Rental staff empty a sludge tank through screw plugs in its bottom. The bottom is 3 mm mild steel, too thin to hold a thread, so each outlet needs a threaded piece welded beneath it.
- The tank's underside is the datum. It has a 28 mm hole at each outlet and lies 117 mm above the ground.
- The plug has a G3/4 thread, 16 mm long, and a 32 mm collar.
- A flat copper ring, 27 x 32 x 2 mm, seals between collar and piece.
- The plug's head and ring reach 16 mm below the piece; at least 70 mm must stay free above the ground.
- It sees gritty water, and the plug is opened often with a long spanner.
- 300 a year, two per machine.

Ground clearance leaves 117 - 70 - 16 = 31 mm for the socket. It is 22 mm long, so the plug, which enters 14 mm after its ring, never reaches the tank.

It is turned from S235 bar, which welds to the tank's steel, and tapped G3/4 right through. Turning gives the thread and a square sealing face.

The outside is 38 mm. After a 1 mm chamfer the end face is still 36 mm across and carries the whole 32 mm sealing ring. The wall outside the thread is (38 - 26.4) / 2 = 5.8 mm, stiff enough for the weld and for a hard pull on the spanner. At the tank the same chamfer makes room for the weld. The weld runs round the outside, so it stays clear of the thread.

The part in OpenSCAD (millimetres):

```openscad
// Drain socket. z = 0 is its lower end, where the ring seals; the tank's underside is at z = 22.

$fn = 96;

DRAIN_D = 38;
DRAIN_L = 22;
DRAIN_THREAD = 26.44;

bore = DRAIN_THREAD;
d = DRAIN_D;
z0 = 0;
z1 = DRAIN_L;
edge = 1;

rim = [
    [d / 2 - edge, z0],
    [d / 2, z0 + edge],
    [d / 2, z1 - edge],
    [d / 2 - edge, z1]
];

// A solid of revolution about z through the points [radius, height].
module revolved(points) {
    rotate_extrude()
        polygon(points);
}

revolved(concat([[bore / 2, z0]], rim, [[bore / 2, z1]]));
```
